Three identical joint drives meet in the pelvis of a 75 kg walking robot that lifts 30 kg: one rolls the waist, two roll the legs. One part must join them. Seen from behind, with the waist's axis as the datum, the legs' axes lie 111 mm to either side and 32 mm higher; all three are parallel. Each drive comes in from behind. It has an 88 mm pilot, 10 mm long, ahead of a 110 mm flange with eight M5 screws on a 100 mm circle, and its output stands 1 mm beyond the pilot's end. Each drive gives up to 220 N m about its axis, and a leg can twist its drive with 360 N m about the line across the hips. A cover is screwed on from behind with two M4 screws, 53 mm above the datum and 44 mm to either side. 100 are needed a year.

All three drives seat on parallel faces at one level, so a flat plate does the job. It is 10 mm thick, the length of the pilots; the outputs then stand 1 mm clear of its front.

The leg and waist axes are 115.5 mm apart, which leaves 5.5 mm between flanges and a web of 27.5 mm between bores. The hardest case is a leg's 360 N m, which twists the plate between two bores. There it is about 130 mm high: 3 × 360,000 / (130 × 10²) gives 83 MPa in shear, which 7075 bears well.

The outline wraps each flange with 1 mm to spare and fills the corners beside the waist, for a total of 334 × 144 mm. Plate of this shape is milled: the three bores and their tapped circles are cut in one set-up, so the axes come out parallel and at their right distances. The screws thread straight into the plate, so no nuts are needed in front.

The part in FreeCAD (millimetres):

```python
"""Pelvis carrier. The origin is on the floor under the robot, with Z up and Y to the back; the waist's axis lies at x = 0, z = 928."""

import math
import FreeCAD as App
import Part
from FreeCAD import Vector

WAIST_ROLL_Z = 928
PELVIS_Y = 58  # output faces of the three roll units
HIP_X = 111
HIP_Z = 960
Y = Vector(0, 1, 0)


def polar(r, degrees):
    return r * math.cos(math.radians(degrees)), r * math.sin(math.radians(degrees))


def bolt_circle(d, count, start=0):
    return [polar(d / 2, start + 360 * k / count) for k in range(count)]


def lobes(circles, y):
    """A face across Y, wrapped anticlockwise round circles (x, z, r)."""
    turns = []
    for (u0, v0, r0), (u1, v1, r1) in zip(circles, circles[1:] + circles[:1]):
        turns.append(math.atan2(v1 - v0, u1 - u0) - math.acos((r0 - r1) / math.hypot(u1 - u0, v1 - v0)))

    def point(circle, turn):
        u, v, r = circle
        return Vector(u + r * math.cos(turn), y, v + r * math.sin(turn))

    edges = []
    for i, circle in enumerate(circles):
        following = (i + 1) % len(circles)
        start = turns[i - 1]
        sweep = (turns[i] - start) % (2 * math.pi)
        a = point(circle, start)
        b = point(circle, turns[i])
        c = point(circles[following], turns[i])
        edges.append(Part.Arc(a, point(circle, start + sweep / 2), b).toShape())
        edges.append(Part.LineSegment(b, c).toShape())
    return Part.Face(Part.Wire(edges))


def holes(places, d, start, end):
    """Round cutters along Y."""
    return [Part.makeCylinder(d / 2, end - start, Vector(x, start, z), Y) for x, z in places]


# Large joint unit
LARGE_D = 110
LARGE_PILOT = 88
LARGE_PLATE = 10
LARGE_CIRCLE = 100
LARGE_M = 5
LARGE_COUNT = 8
LARGE_MOUNT = bolt_circle(LARGE_CIRCLE, LARGE_COUNT, 180 / LARGE_COUNT)


def unit_seat(at, start, end):
    """Pilot bore and tapped circle in a plate."""
    return holes([at], LARGE_PILOT, start, end) + holes(shifted(LARGE_MOUNT, at), LARGE_M, start, end)


def shifted(places, by):
    return [(u + by[0], v + by[1]) for u, v in places]


ROLL_UNITS = [(HIP_X, HIP_Z), (-HIP_X, HIP_Z), (0, WAIST_ROLL_Z)]
CARRIER_BACK = PELVIS_Y + 1 + LARGE_PLATE
PELVIS_COVER_SCREWS = [(44, 981), (-44, 981)]

rim = LARGE_D / 2 + 1
profile = lobes([(HIP_X, HIP_Z, rim), (-HIP_X, HIP_Z, rim), (-68, 897, 12), (0, WAIST_ROLL_Z, rim), (68, 897, 12)], PELVIS_Y + 1)
part = profile.extrude(Y * LARGE_PLATE)

cutters = []
for at in ROLL_UNITS:
    cutters += unit_seat(at, PELVIS_Y, CARRIER_BACK + 1)
cutters += holes(PELVIS_COVER_SCREWS, 4, PELVIS_Y, CARRIER_BACK + 1)

result = part.cut(cutters)
Part.show(result)
```
